- One of two ribs that join a hinge tube to the base plate of a grapple's coupler adapter. The pair also limits the adapter's swing.
- Datum: hinge axis; x toward the coupler, y along the adapter.
- Tube: 150 mm across, centred on the datum. It is laid in from the −y side and welded.
- Base plate: x from 20 to 60 mm, y from 223 to 607 mm. Weld to its underside and near edge.
- Stops: a round boss, 60 mm in radius, circles the axis at 250 mm. The rib must touch it when the boss's centre is at (250, −4) and at (−128, 215), and stay clear while the boss travels between them round the −y side.
- Across the pair, the rib has from 107 to 160 mm off the middle.
- Load: 56 kN for each rib at the axis, square to the base, shock included.
- Scrap yard; 300 a year.

All the work lies in one plane, so the rib is a profile cut from 25 mm S355 plate, and the stops cost nothing extra.

It wraps the half of the tube nearer the base and leaves the other half open, so the tube can be laid in and welded. From there it runs under the base to its far end and tapers from the hinge outward, as the base takes over the bending.

The section at the base's near edge decides. There 56 kN acts at 223 mm, or 12.5 kNm, on a depth of about 125 mm: roughly 190 MPa.

The straight back is placed so that it just touches the boss at (−128, 215). For the other stop a horn reaches out beside the tube. Its nose, 18 mm in radius about (203, 58), meets the boss round on round, without a sharp corner to dent it. Open edges are broken by 0.4 mm.

The model, in FreeCAD:

```python
"""Adapter rib."""

import math

import FreeCAD as App
import Part
from FreeCAD import Vector

EDGE_BREAK = 0.4  # ground on the open edges of plates too large to tumble, for hands, hoses and paint
STRAP_L = 250
LINK_BOSS_R = 60
ADAPTER_TUBE = (150, 30)
BASE_X = 20
BASE_T = 40
BASE_Y = (223, 607)
RIB_T = 25
RIB_STOPS = (-179, 59.3)  # swings at which the ribs meet the link's boss, with their horns and with their backs
RIB_HORN = (52, 18)  # where it lies on the boss, and its radius


def polar(r, angle, centre=Vector(0, 0, 0)):
    return centre + Vector(r * math.cos(math.radians(angle)), r * math.sin(math.radians(angle)), 0)


def rounded(before, corner, after, radius):
    """Start, middle and end of the arc that rounds a corner."""
    a = (before - corner).normalize()
    b = (after - corner).normalize()
    half = a.getAngle(b) / 2
    reach = radius / math.tan(half)
    middle = corner + (a + b).normalize() * (radius / math.sin(half) - radius)
    return corner + a * reach, middle, corner + b * reach


def dressed_plate(face, thickness):
    """Cut plate whose outline is broken on both faces."""
    plate = face.extrude(Vector(0, 0, thickness))
    return plate.makeChamfer(EDGE_BREAK, [e for e in plate.Edges if e.BoundBox.ZLength < thickness / 2])


ADAPTER_R = ADAPTER_TUBE[0] / 2


def rib_outline():
    """Takes half the tube, and runs out under the base plate; its horn meets the boss at one end of the swing."""
    boss_way, (contact, r) = 180 - RIB_STOPS[0], RIB_HORN
    nose = polar(LINK_BOSS_R + r, boss_way + 180 - contact, polar(STRAP_L, boss_way))
    mouth = polar(ADAPTER_R + 20, 205), polar(ADAPTER_R + 20, 25)
    tube = polar(ADAPTER_R, 205), polar(ADAPTER_R, 115), polar(ADAPTER_R, 25)
    horn = polar(r, -90, nose), polar(r, -12.5, nose), polar(r, 65, nose)
    tip = Vector(BASE_X - 14, BASE_Y[1], 0)
    back = rounded(tip, Vector(-ADAPTER_R - 24, 40, 0), mouth[0], 80)

    edges = Part.makePolygon([tube[2], mouth[1], horn[0]]).Edges
    edges.append(Part.Arc(*horn).toShape())
    edges += Part.makePolygon([
        horn[2],
        Vector(110, 125, 0),
        Vector(BASE_X + BASE_T, BASE_Y[0], 0),
        Vector(BASE_X, BASE_Y[0], 0),
        Vector(BASE_X, BASE_Y[1], 0),
        tip,
        back[0],
    ]).Edges
    edges.append(Part.Arc(*back).toShape())
    edges += Part.makePolygon([back[2], mouth[0], tube[0]]).Edges
    edges.append(Part.Arc(*tube).toShape())
    return Part.Face(Part.Wire(edges))


rib = dressed_plate(rib_outline(), RIB_T)

result = rib
Part.show(result)
```
